A vacuum ejector and its valve have to ride on a robot's forearm, just behind the wrist. Design what carries them. Look forward along the forearm; x is to the robot's left and y up, from the forearm's axis.

The wrist is bolted on through a flange 16 mm thick. Two of its M10 × 35 screws, at x = 54, y = ±58, may hold your part under their heads, but they need 15 mm of thread beyond the flange. Behind the flange the forearm is 120 mm across. Here the flange and wrist reach x = 102 and y = ±80.

The ejector (26 × 160 × 34 mm, 320 g) has two M4 threads 80 mm apart and should sit beside the flange. The valve (40 × 26 mm, 180 g) has two M4 threads 24 mm apart and goes behind it. Factory air, some damp. Made with tools to order, up to 1,500 yearly.

Half a kilogram needs no more than a flat plate, and the thickness comes from the screws. 35 mm less 16 mm of flange and 15 mm of thread leaves 4 mm, so it is 4 mm S235. It is laser-cut, because orders vary and a flat blank needs no tool, and zinc-plated against damp.

The two wrist screws pass through 11 mm holes. Being 116 mm apart, they also keep the plate from turning.

The inner edge is notched round the forearm and stays at least 65 mm from its axis, which leaves 5 mm of air. The ejector's holes are at x = 117. Its body then starts at 104 mm and clears the flange by 2 mm. The valve's holes are at y = 92, above the forearm, where its body can stand backward. Its screws enter from the front, and their 7 mm heads clear the top of the flange by 8.5 mm. From there the outline just encloses both bodies' screws, out to x = 130 and up to y = 104, with rounded corners.

The model, in FreeCAD:

```python
"""Valve plate."""

import math
import FreeCAD as App
import Part
from FreeCAD import Vector

CLEAR = {3: 3.4, 4: 4.5, 5: 5.5, 6: 6.6, 8: 9, 10: 11, 12: 13.5, 16: 18}  # ISO 273, medium, but for M16, which has 17.5 there


def grid(us, vs):
    return [(u, v) for u in us for v in vs]


WRIST_SPOTS = grid((-54, 54), (-58, 58))
VALVE_PLATE_T, VALVE_PLATE_OUTLINE = 4, [(42, -72, 6), (130, -60, 12), (130, 104, 12), (42, 104, 8), (42, 50, 4), (70, 22, 25), (70, -22, 25), (42, -50, 4)]
EJECTOR_X = 117
EJECTOR_SPOTS, VALVE_SPOTS = [(EJECTOR_X, -20), (EJECTOR_X, 60)], [(54, 92), (78, 92)]


def corners_of(outline):
    """For each corner (u, v, radius): where its arc begins, its middle and its end, or just the sharp corner."""
    out = []
    for before, here, after in zip(outline[-1:] + outline[:-1], outline, outline[1:] + outline[:1]):
        p, r = Vector(here[0], here[1], 0), here[2] if len(here) > 2 else 0
        a = (Vector(before[0], before[1], 0) - p).normalize()
        b = (Vector(after[0], after[1], 0) - p).normalize()
        half = a.getAngle(b) / 2
        out.append([p + a * (r / math.tan(half)), p + (a + b).normalize() * (r / math.sin(half) - r), p + b * (r / math.tan(half))] if r else [p])
    return out


def sketch_of(outline):
    corners = corners_of(outline)
    edges = []
    for here, after in zip(corners, corners[1:] + corners[:1]):
        if len(here) == 3:
            edges.append(Part.Arc(*here).toShape())
        if (here[-1] - after[0]).Length > 1e-6:
            edges.append(Part.LineSegment(here[-1], after[0]).toShape())
    return Part.Face(Part.Wire(edges))


def plate(outline, thickness, *holes):
    """A flat piece with holes, given as (diameter, spots)."""
    body = sketch_of(outline).extrude(Vector(0, 0, thickness))
    for diameter, spots in holes:
        for u, v in spots:
            body = body.cut(Part.makeCylinder(diameter / 2, thickness, Vector(u, v, 0)))
    return body


VALVE_PLATE_HOLES = [(CLEAR[10], WRIST_SPOTS[2:]), (CLEAR[4], EJECTOR_SPOTS + VALVE_SPOTS)]


def make_valve_plate():
    return plate(VALVE_PLATE_OUTLINE, VALVE_PLATE_T, *VALVE_PLATE_HOLES)


result = make_valve_plate()
Part.show(result)
```
